- Closes the front of a 25 mm air cylinder and guides and seals the piston rod.
- Datum: the cover's front face, on the cylinder's axis; distances run toward the piston.
- Housing: 26 bore from the front to 2.0, then a cone down to the 25 cylinder at 2.9. The cover goes in from the front, past slots and a circlip groove in the 26 bore.
- Circlip: 26 × 1.2, bearing on the datum face.
- Rod: 11.95 diameter, sliding 6.3.
- Seals: U-cup 12 × 18 × 3 on the rod; O-ring 22 × 1.5 to the cylinder.
- The piston's rubber bumper, 19.6 across, stops on the cover at 9.0.
- Load: up to 0.7 MPa. The stopped piston pushes forward with π/4 × 25² × 0.7 = 344 N.
- Greased for life; 1,500 a year.

The main risk is cutting the O-ring on the slots and groove during fitting. So I step the cover. Its flange fills the 26 bore, while the O-ring sits on a 24.95 nose and seals in the smaller cylinder. In its 22.6 groove the ring measures just under 25.6 over the outside, so it passes the 26 bore untouched and is squeezed only after the cone. There it has 1.2 mm of room for a 1.5 cord, a squeeze of a fifth.

The cone also locates the cover from behind, and the circlip takes the 344 N from the front.

Both seal grooves are centred 6 mm from the front face, one outside the other, with 2.3 mm of metal between them. That keeps the cover to 9 mm.

It is turned from 6061 bar and hard anodised, because the rod slides directly in its 12 mm bore.

The part in build123d (millimetres):

```python
"""Rod cover."""

from build123d import *

SLIP = 0.05  # play of a pilot or a sliding fit
EDGE = 0.3  # broken edge
CYLINDER_D = 25
COVER_D = 26
COVER_L = 9
COVER_EDGE = 0.2
COVER_FLANGE, COVER_CONE = 2, 0.9  # the cover's flange seats on the cone that leads the O-ring into the cylinder, clear of slots and groove
ROD_D = 12
ROD_R = (ROD_D - SLIP) / 2
COVER_GROOVE_D, COVER_GROOVE_Z, RING_GROOVE_W = 22.6, 6, 2  # grooves for a 1.5 cord
ROD_SEAL_OD = 18
ROD_GROOVE_W = 3.5
ROD_GROOVE_Z = 6
COVER_R, COVER_NOSE_R = (COVER_D - SLIP) / 2, (CYLINDER_D - SLIP) / 2
COVER_OUTSIDE = [
    (COVER_NOSE_R - EDGE, COVER_L), (COVER_NOSE_R, COVER_L - EDGE), (COVER_NOSE_R, COVER_FLANGE + COVER_CONE), (COVER_R, COVER_FLANGE), (COVER_R, COVER_EDGE), (COVER_R - COVER_EDGE, 0),
]


def section(points):
    """Half of a turned section, from (radius, height) corners."""
    with BuildSketch(Plane.XZ) as half:
        Polygon(*points, align=None)
    return half.sketch


def ring_section(inner_d, outer_d, middle, width):
    return section([(inner_d / 2, middle - width / 2), (outer_d / 2, middle - width / 2), (outer_d / 2, middle + width / 2), (inner_d / 2, middle + width / 2)])


def cut_groove(inner_d, outer_d, middle, width):
    revolve(ring_section(inner_d, outer_d, middle, width), Axis.Z, mode=Mode.SUBTRACT)


with BuildPart() as cover:
    revolve(section([(0, COVER_L), *COVER_OUTSIDE, (0, 0)]), Axis.Z)
    Hole(ROD_D / 2)
    chamfer(cover.edges().filter_by(GeomType.CIRCLE).group_by(SortBy.RADIUS)[0], EDGE)
    cut_groove(COVER_GROOVE_D, COVER_D, COVER_GROOVE_Z, RING_GROOVE_W)
    cut_groove(ROD_R, ROD_SEAL_OD, ROD_GROOVE_Z, ROD_GROOVE_W)

result = cover.part
```
